Between the case of a dressing table and the frame that holds it up stands this upright panel, one per table, 300 a year. Heights count from the case's middle, depths from its front. Top and bottom have inner faces at ±123.5 mm and outer faces at ±138.5 mm; each has a groove 5 mm wide and 6 mm deep just outside this panel's inner face, and its outer 5 mm is mitred at 45 degrees. Outside, the frame has M6 threads at heights ±105 mm, 320 mm back, and at -105 mm, 220 mm back; the worst carries about 0.3 kN, and the screws' 13.4 mm heads must not stand proud inside. A flap stay's guide, pulling up to 120 N, has two 3 mm screws 32 mm apart, one above the other, centred at +48 mm and 70 mm back. A 4 mm back panel, flush at 375 mm, overlaps the inside edge by 9.8 mm, and a 4 mm strip covers the front edge.

I make the panel from 15 mm teak-veneered plywood, which stays flat and matches the thickness of top and bottom. It is sawn square and routed.

Each end has three layers. The outer 5 mm is mitred, the middle stops at the neighbour's inner face, and the inner 4.8 mm runs on 5.8 mm as a tongue. That leaves 0.2 mm for glue in the groove's width and depth, and the neighbours close straight onto it.

The three frame screws go in from inside, so no heads show on the table's flank. Their 7 mm holes clear the M6 screws, and countersinks of 14.4 mm let the 13.4 mm heads sink 0.5 mm below the surface. The countersinks also centre the heads, so the holes give no play for lining up: they must meet the frame's threads within 0.5 mm, at which a head rides up its cone until it is flush.

The guide's pilots are 2.1 mm wide and 11 mm deep, so they stop 4 mm short of the outer face. A rebate 10 mm wide and 4 mm deep takes the back.

CAD program (FreeCAD, mm):

```python
"""Left side, with its inside face at z = 0. x counts down from the case's middle, so heights change sign; y counts back from the case's front."""

from math import radians, tan
import FreeCAD as App
import Part
from FreeCAD import Vector

FIT = 0.2
FRAME_CLEAR = 7
FRAME_SINK = 14.4
PILOT = 2.1
PILOT_DEPTH = 11
CASE_D = 375
CASE_H = 277
TOP_Z = 624
PANEL = 15
LIP = 4
INNER_H = CASE_H - 2 * PANEL
MID_Z = TOP_Z - CASE_H / 2
FLOOR_Z = MID_Z - INNER_H / 2
PLY, REBATE = 4, 10  # thickness of the back; width of its rebate
MITRE, LOCK_W, LOCK_DEPTH = 5, 5, 6  # lock mitres: the mitred layer, and the groove in top and bottom for a side's tongue
SIDE_TONGUES = INNER_H + 2 * (LOCK_DEPTH - FIT)
POST_Y = 320
FOOT_D = 28
RAKE = 31
FIX = 105  # frame screws above and below the case's middle, 18.5 from top and bottom to give the hex key room
LEG_FIX_Y = (MID_Z - FIX - FOOT_D / 2) * tan(radians(RAKE))
KNUCKLE_D = 3.5
HINGE_Z = FLOOR_Z + KNUCKLE_D / 2
PLATE_PITCH = 32
STAY_GUIDE = (70, 170)
BOTH = (-1, 1)
PLATE_X = [s * PLATE_PITCH / 2 for s in BOTH]
LEFT_FIXINGS = [(FIX, POST_Y), (-FIX, POST_Y), (FIX, LEG_FIX_Y)]
GUIDE_PILOTS = [(MID_Z - HINGE_Z - STAY_GUIDE[1] + x, STAY_GUIDE[0]) for x in PLATE_X]
DOWN = Vector(0, 0, -1)


def mitred_panel():
    """The outer layer is mitred at both ends; those behind it are cut square, and rebated for the back."""
    end = [
        (SIDE_TONGUES / 2, 0),
        (SIDE_TONGUES / 2, FIT - LOCK_W),
        (INNER_H / 2, FIT - LOCK_W),
        (INNER_H / 2, MITRE - PANEL),
        (CASE_H / 2 - MITRE, MITRE - PANEL),
        (CASE_H / 2, -PANEL),
    ]
    profile = end + [(-x, z) for x, z in reversed(end)]
    points = [Vector(x, LIP, z) for x, z in profile]
    face = Part.Face(Part.makePolygon(points + points[:1]))
    rebate = Part.makeBox(CASE_H, PLY, REBATE, Vector(-CASE_H / 2, CASE_D - PLY, -REBATE))
    return face.extrude(Vector(0, CASE_D - LIP, 0)).cut(rebate)


def side_panel(fixings):
    panel = mitred_panel()
    for x, y in fixings:
        top = Vector(x, y, 0)
        panel = panel.cut(Part.makeCylinder(FRAME_CLEAR / 2, PANEL + 1, top, DOWN))
        # 90 degree countersink, as deep as its radius
        panel = panel.cut(Part.makeCone(FRAME_SINK / 2, 0, FRAME_SINK / 2, top, DOWN))
    return panel


result = side_panel(LEFT_FIXINGS)
for x, y in GUIDE_PILOTS:
    result = result.cut(Part.makeCylinder(PILOT / 2, PILOT_DEPTH, Vector(x, y, 0), DOWN))
result = result.removeSplitter()
Part.show(result)
```
